A lift's whole basket hangs on one load cell, and this part is the cell's seat on the machine's side. Sizes are from the middle of the cell's bolt pattern.

- Cell: four M12 threads, 110 apart across and 80 apart in height, on a flat face 140 wide and 120 high. The bolts are 40 long and should reach about 20 into the cell.
- The seat closes a steel yoke: side plates with inner faces 78 each side, and cross plates with inner faces 90 above and 118 below.
- Worst load: 3.5 kN down, with 2.3 kN m that tips the basket outward.
- The face must stay flat, or the cell reads wrongly.
- Outdoors. 40 a year.

The tipping moment is what matters here. Over bolts 80 apart in height, 2.3 kN m pulls with 29 kN on the upper pair, or 14.4 kN a bolt. Each bolt stands 23 mm from a side plate, so the plate bends over that short arm: 14,400 × 23 on a strip about 60 wide and 19 thick, which is what the milled seat leaves, gives 92 MPa.

I take 20 mm S355; with 19 left at the seat, a 40 mm bolt reaches 21 mm into the cell. A thin plate with ribs would be lighter, but more welding near the seat would pull its face out of flat.

The blank is 156 × 208 and fills the yoke's opening, so it can be welded to all four neighbours. The laser cuts the four 13.5 mm holes too.

The plate's own edge welds, at the sides only 8 mm from the cell, pull its face too, and left so it would miss the need for a flat one. So once the yoke is welded, the seat is milled 1 mm deep and flat to 0.05 mm. It is 144 × 140, with corners of radius 10 for a 20 mm cutter: that clears the cell's square corners, and leaves 6 mm for the weld at each side. The plate stands 1 mm further out in the yoke to make up for the cut, so the cell keeps its place.

The part in build123d (millimetres):

```python
"""Yoke front. The origin is 80 above the middle of the cell's bolt pattern, 10 behind the milled seat; z is up."""

from math import acos, atan2, cos, degrees, radians, sin, tan
from build123d import *

CLEAR = {3: 3.4, 5: 5.5, 6: 6.6, 8: 9, 10: 11, 12: 13.5, 16: 17.5}  # ISO 273 medium
ROTATOR_Z = (-195, 10)
FIT_SHIM = 3
YOKE_Z = (ROTATOR_Z[0] - FIT_SHIM, ROTATOR_Z[1])
YOKE_Y = 78
CELL_PLATE_T = 20
SEAT_SKIM = 1  # milled off the cell's seat once the yoke is welded
SEAT = (-72, 72, -150, -10, 10)  # its sides, bottom, top and corner radius; it clears the cell all round
CELL_BOLTS = [(y, z) for y in (-55, 55) for z in (-120, -40)]
FAR = 5000
PLANES = {"x": Plane.YZ, "y": Plane.XZ, "z": Plane.XY}


def polar(r, angle):
    return Vector(r * cos(radians(angle)), r * sin(radians(angle)))


def heading(v):
    return degrees(atan2(v.Y, v.X))


def outline(*nodes):
    """A face through corners (x, y), rounded corners (x, y, radius) and eyes."""
    nodes = [(*n, 0, 0)[:4] for n in nodes]
    if sum(a[0] * b[1] - b[0] * a[1] for a, b in zip(nodes, nodes[1:] + nodes[:1])) < -1e-6:
        nodes.reverse()
    sides, arcs = [], []
    for a, b in zip(nodes, nodes[1:] + nodes[:1]):
        span = Vector(b[:2]) - Vector(a[:2])
        out = polar(1, heading(span) - degrees(acos((a[3] - b[3]) / span.length)))
        sides.append([Vector(a[:2]) + out * a[3], Vector(b[:2]) + out * b[3], heading(out) + 90])
    for k, (x, y, r, wrap) in enumerate(nodes):
        before, after = sides[k - 1], sides[k]
        turn = (after[2] - before[2]) % 360 if wrap else (after[2] - before[2] + 180) % 360 - 180
        if r:
            setback = r * tan(radians(abs(turn) / 2))
            before[1], after[0] = before[1] - polar(setback, before[2]), after[0] + polar(setback, after[2])
        if r or wrap:
            arcs.append(Edge.make_tangent_arc(before[1], polar(1, before[2]), after[0]))
    face = Face(Wire([*arcs, *(Edge.make_line(a, b) for a, b, _ in sides if (a - b).length > 1e-5)]))
    return face if face.normal_at().Z > 0 else -face


def rect(x0, x1, y0, y1, r=0):
    return outline((x0, y0, r), (x1, y0, r), (x1, y1, r), (x0, y1, r))


def disc(d, centre=(0, 0)):
    return Face(Wire.make_circle(d / 2, Plane(tuple(centre)[:2])))


def pad(axis, sketch, start, end, mode=Mode.ADD):
    """Extrudes a sketch along an axis, from start to end. Its coordinates are the two other axes, in their order."""
    plane = PLANES[axis]
    way = -plane.z_dir if axis == "y" else plane.z_dir
    extrude((plane * sketch).moved(Location(way * start)), end - start, dir=way, mode=mode)


def cut(axis, sketch, start=-FAR, end=FAR):
    pad(axis, sketch, start, end, Mode.SUBTRACT)


def holes(axis, d, centres, start=-FAR, end=FAR):
    cut(axis, Sketch([disc(d, c) for c in centres]), start, end)


def plate(axis, sketch, t, *drilled):
    """A flat piece about its middle plane; drilled: pairs of a diameter and its centres."""
    with BuildPart() as piece:
        pad(axis, sketch, -t / 2, t / 2)
        for d, centres in drilled:
            holes(axis, d, centres)
    return piece.part


with BuildPart() as front:
    add(Pos(SEAT_SKIM, 0, 0) * plate("x", rect(-YOKE_Y, YOKE_Y, *YOKE_Z), CELL_PLATE_T, (CLEAR[12], CELL_BOLTS)))
    cut("x", rect(*SEAT), CELL_PLATE_T / 2)  # flat to 0.05
result = front.part
```
